- Holds a bought spring plunger over a hinged door. The plunger parks the door, and is also its stop when shut.
- Datum: hinge axis at x = 0, y = 0; door's top edge at z = 0.
- Plunger axis: x = -53, y = 14. Thread M20 x 1.5, 12 long; pin 10 thick.
- A sector 8 thick turns with the door on its top edge, so keep everything but the plunger above z = 10.
- Support: a fixed tube along x, from y = 68 to 108, top at z = 12, with corners of radius 8.
- Worst load: 100 N by hand at the door's free edge, 642 from the hinge, stopped by the pin at radius 55.
- Indoors, dusty; 48 a year.

A hand push of 100 N becomes 100 × 642 ÷ 55 = 1.2 kN at the pin, so this small bracket needs a real section.

It is a flat plate of 10 mm mild steel, laser cut, tapped M20 x 1.5 for the plunger, welded to the tube and painted. Lying on the tube at z = 12, it clears the turning sector by 4 mm without any bend. Ten millimetres gives the fine thread over six turns.

The plate is 44 mm wide, which leaves 12 mm beside the thread. The pin is pushed about 13 mm below the plate's middle: 1.2 kN × 13 mm on the net 24 x 10 section is about 38 MPa.

It is 108 mm long and reaches y = 100. That covers 32 mm of the tube's top and stops where its far corner begins to round. The end weld therefore lies on the start of that round, which falls only about 1 mm in the first 4 mm, so a fillet fills it; the side welds have 24 mm of flat each.

The part in CadQuery (millimetres):

```python
"""Latch plate. Lies on the stay and holds the plunger, at the origin, over the door."""

from math import radians, sin
import cadquery as cq

LIGHT_TUBE = (40, 40, 3)
UPRIGHT_TUBE = (50, 40, 4)
LIGHT = LIGHT_TUBE[0]
POST_V = 720
GUIDE_D = 25
DOOR_T = 3
DOOR_V = POST_V - GUIDE_D - LIGHT / 2
HINGE_V = DOOR_V - LIGHT / 2 - DOOR_T
POST_CORNER = 2 * UPRIGHT_TUBE[2]
LATCH_R = 55
LATCH_ANGLE = 165
LATCH_THREAD = 20
LATCH_W = 44
LATCH_T = 10


def plate(sketch, t):
    """A flat piece about its middle plane, so that it serves left and right."""
    return cq.Workplane("XY").placeSketch(sketch).extrude(t / 2, both=True)


reach = POST_V + UPRIGHT_TUBE[1] - POST_CORNER - HINGE_V - LATCH_R * sin(radians(LATCH_ANGLE))
sketch = (
    cq.Sketch()
    .push([(0, (round(reach) - LATCH_W / 2) / 2)])
    .rect(LATCH_W, round(reach) + LATCH_W / 2)
    .reset()
    .vertices()
    .fillet(6)
    .reset()
    .circle(LATCH_THREAD / 2, mode="s")
)

result = plate(sketch, LATCH_T)
```
